When a robot's shoulder overruns, this block on the base has to stop the arm. Positions count from the joint's axis, x forward, and heights from the base's top.

The arm carries two urethane wings between radius 55 and 80, at heights 6 to 21. Their radial faces stand 29° to each side of the arm's line. Contact must come at 128° of turn, either way. The worst blow is 80 J, about 22 kN on one face.

The base offers two hardened 8 mm dowels at (−68, ±21), which stand 11 proud, and two M8 threads at (−65, ±8). A round flange of radius 54 lies in front. A conduit fitting, 41 across, stands behind at (−97, 0). The arm's underside passes at height 21.

Dry indoor use; 600 a year.

The contact angle sets the shape. At 128° of turn a wing face has got to 128 + 29 = 157°, so the block is a ring sector reaching 23° to each side of the rear. Its flanks are radial and meet the wings squarely.

It spans radius 55 to 80, the full width of the wings, and is 20 high. That leaves 1 under the arm and covers 14 of the wing's 15 mm. The back is relieved to 43 across round the conduit fitting, for a gap of 1.

The dowels take the blow. About 11 kN on 8 × 11 mm is 125 MPa of bearing pressure, which suits C45. Their holes are 8.1 across and blind, 12 deep, so the block shuts the dowels in. The M8 screws only hold it down, with heads sunk 8.4 to stay clear of the arm.

It is milled from flat bar in two set-ups and blackened.

CAD program (CadQuery, mm):

```python
"""Shoulder stop block."""

import math
import cadquery as cq

J1_RANGE = 127
CLEAR = {3: 3.4, 4: 4.5, 5: 5.5, 8: 9}
SINK = {3: (6, 3.2), 4: (8, 4.4), 8: (14, 8.4)}  # counterbore: across, deep
CONDUIT_X = -97
FITTING_D = 41
J1_STOP = dict(reach=J1_RANGE, inner=55, outer=80, half_angle=23, wing=17, block=20, lug=15, grip=8)
STOP_SCREW_AT, STOP_DOWEL_AT, STOP_RELIEF_D = (-65, 8), (-68, 21), FITTING_D + 2
STOP_DOWEL = (8, 20)
STOP_DOWEL_DEPTH = 9
STOP_DOWEL_HOLE, STOP_DOWEL_ROOM = 8.1, STOP_DOWEL[1] - STOP_DOWEL_DEPTH + 1  # blind, so that the block shuts the dowels in


def polar(radius, angle):
    return radius * math.cos(math.radians(angle)), radius * math.sin(math.radians(angle))


def stop_block(stop):
    """Behind the axis."""
    inner, outer = [
        [polar(stop[edge], 180 + side * stop["half_angle"]) for side in (-1, 1)] for edge in ("inner", "outer")
    ]
    return (
        cq.Workplane("XY")
        .moveTo(*inner[0])
        .threePointArc((-stop["inner"], 0), inner[1])
        .lineTo(*outer[1])
        .threePointArc((-stop["outer"], 0), outer[0])
        .close()
        .extrude(stop["block"])
    )


STOP_SCREWS, STOP_DOWELS = [[(x, side * y) for side in (-1, 1)] for x, y in (STOP_SCREW_AT, STOP_DOWEL_AT)]


def shoulder_block():
    """Relieved round the conduit's fitting."""
    relief = cq.Workplane("XY").center(CONDUIT_X, 0).circle(STOP_RELIEF_D / 2).extrude(J1_STOP["block"])
    return stop_block(J1_STOP).cut(relief)


result = (
    shoulder_block()
    .copyWorkplane(cq.Workplane("XY", origin=(0, 0, J1_STOP["block"])))
    .pushPoints(STOP_SCREWS)
    .cboreHole(CLEAR[8], *SINK[8])
    .copyWorkplane(cq.Workplane("XY"))
    .pushPoints(STOP_DOWELS)
    .circle(STOP_DOWEL_HOLE / 2)
    .cutBlind(STOP_DOWEL_ROOM)
)
```
